- Carries an air piston's push to three levers; a hose needs 10 mm clear through it.
- Datum: the plane of the lever ends, z 0, piston up. The rod then travels 6 mm down. Sizes in mm.
- Levers at 0, 120, 240°: rounded ends 3.96 thick, 9.8 wide, centred 13.5 to 14 from the axis, in slots 10 wide. Between the slots the room is 21 across.
- Upper guide: 18 bore with O-ring, z -11 to -18.5.
- Piston: 18 socket with O-ring at z -20.5, 4 deep, its floor at z -22.5; then a 2 mm web with a 15.1 hole, and an M15 × 0.75 nut.
- Lower guide: 14 bore with O-ring, z -35.4 to -49.
- Cover's bore: 14.5, from z 10.5 up.
- Air pulls with 1,975 N; one lever end alone may take 2,340 N.
- Greased, -35 to 80 °C. 500 a year.

Hard lever ends rub in this rod's head while seals run on its stem, so it needs a hard skin over a tough core. I turn it from 16MnCr5, mill the head, and case-harden the head and upper guide. The thread and tail stay unhardened. The running faces are ground and hard chromed.

A 12 mm bore clears the hose and leaves the tail a 0.95 mm wall. Sharp mouths on the bore would chafe the hose at each stroke, so both are broken by 0.3 mm. The head is one turned groove, 4 mm high, cut into three lobes. One groove keeps all three levers at the same height. The lobes are 9.2 mm wide and run in the 10 mm slots, so the rod cannot turn.

Each flange is 2.5 mm thick. With the full 2,340 N on one lobe, 1.7 mm out from the root's fillet, it bends at about 410 MPa. Cones at the lower ends of both guide diameters lead them through their O-rings.

The part in CadQuery (millimetres):

```python
"""Rod."""

import math
import cadquery as cq

JAW_ANGLES = (0, 120, 240)
BREAK = 0.3  # edge breaks and the lead-ins of holes
LEAD = 0.5  # lead-ins of seats and slots
SEAL_RISE, SEAL_LEAD = 0.45, 1.2  # the cone that leads an O-ring in starts clear of the ring
ROD_PLAY, TAIL_PLAY = 0.09, 0.1  # of the rod's two guides; anodising and chrome take 0.06 of it
QUENCH_R = 0.5  # inside corners of hardened pieces
ROOF_Z = 21
ROD_D = 18
STROKE = 6  # of the piston
PIVOT_Z = 36.5
INNER_BALL_D = 4
BASE_H, BOSS_H = 7, 2.5
SPIGOT_H = 4.5
PISTON_H = ROOF_Z - STROKE - SPIGOT_H
ROD_SEAT_H = 4
ROD_THREAD_D = 15
THREAD_LEAD = 0.5
PISTON_Z = ROOF_Z - PISTON_H  # piston up
ROD_Z = PIVOT_Z + STROKE / 2  # piston up
THROUGH_D, TUBE_D = 12, 14
TUBE_TOP = 18
TAIL_END = STROKE - BASE_H - BOSS_H - ROD_Z  # flush with the lower guide's end when the piston is down
HEAD_D, HEAD_HUB_D, GROOVE_D, LOBE_W, LOBE_R = 30.6, 19, 22.6, 9.2, 3.5
FLANGE_H = 2.5  # one lobe bears the piston's whole force when a single lever takes the load
HEAD_H = INNER_BALL_D + 2 * FLANGE_H
SHOULDER = ROOF_Z - ROD_SEAT_H - ROD_Z
THREAD_END = PISTON_Z - ROD_Z
UNDERCUT_D, UNDERCUT_W, GROOVE_R = 14, 2, 1


def lobes():
    """The rod's head seen from above: three lobes on a hub."""
    return (
        cq.Workplane("XY", origin=(0, 0, -HEAD_H / 2))
        .circle(HEAD_HUB_D / 2)
        .extrude(HEAD_H)
        .polarArray(HEAD_D / 2, JAW_ANGLES[0], 360, len(JAW_ANGLES))
        .rect(HEAD_D * 2 / 3, LOBE_W)
        .extrude(HEAD_H)
        .edges("|Z")
        .filter(lambda e: abs(math.hypot(e.Center().x, e.Center().y) - HEAD_HUB_D / 2) < 1e-3)
        .fillet(LOBE_R)
    )


bore, tube, rod = THROUGH_D / 2, (TUBE_D - TAIL_PLAY) / 2, (ROD_D - ROD_PLAY) / 2
head, top, gap, thread = HEAD_D / 2, HEAD_H / 2, INNER_BALL_D / 2, ROD_THREAD_D / 2
undercut, groove = UNDERCUT_D / 2, GROOVE_D / 2

body = (
    cq.Workplane("XZ")
    .moveTo(bore, TAIL_END + BREAK)
    .lineTo(bore + BREAK, TAIL_END)
    .lineTo(tube - SEAL_RISE, TAIL_END)
    .lineTo(tube, TAIL_END + SEAL_LEAD)
    .lineTo(tube, THREAD_END)
    # thread and its undercut
    .lineTo(thread - THREAD_LEAD, THREAD_END)
    .lineTo(thread, THREAD_END + THREAD_LEAD)
    .lineTo(thread, SHOULDER - UNDERCUT_W)
    .radiusArc((undercut, SHOULDER - UNDERCUT_W + QUENCH_R), QUENCH_R)
    .lineTo(undercut, SHOULDER - QUENCH_R)
    .radiusArc((undercut + QUENCH_R, SHOULDER), QUENCH_R)
    .lineTo(rod - SEAL_RISE, SHOULDER)
    .lineTo(rod, SHOULDER + SEAL_LEAD)
    # head and its groove
    .lineTo(rod, -top - QUENCH_R)
    .radiusArc((rod + QUENCH_R, -top), QUENCH_R)
    .lineTo(head - BREAK, -top)
    .lineTo(head, BREAK - top)
    .lineTo(head, -gap - LEAD)
    .lineTo(head - LEAD, -gap)
    .lineTo(groove + GROOVE_R, -gap)
    .radiusArc((groove, -gap + GROOVE_R), GROOVE_R)
    .lineTo(groove, gap - GROOVE_R)
    .radiusArc((groove + GROOVE_R, gap), GROOVE_R)
    .lineTo(head - LEAD, gap)
    .lineTo(head, gap + LEAD)
    .lineTo(head, top - LEAD)
    .lineTo(head - LEAD, top)
    .lineTo(tube + QUENCH_R, top)
    .radiusArc((tube, top + QUENCH_R), QUENCH_R)
    # upper tube
    .lineTo(tube, TUBE_TOP - BREAK)
    .lineTo(tube - BREAK, TUBE_TOP)
    .lineTo(bore + BREAK, TUBE_TOP)
    .lineTo(bore, TUBE_TOP - BREAK)
    .close()
    .revolve(360, (0, 0), (0, 1))
)

around_lobes = cq.Workplane("XY", origin=(0, 0, -top)).circle(HEAD_D).extrude(HEAD_H).cut(lobes())

result = body.cut(around_lobes)
```
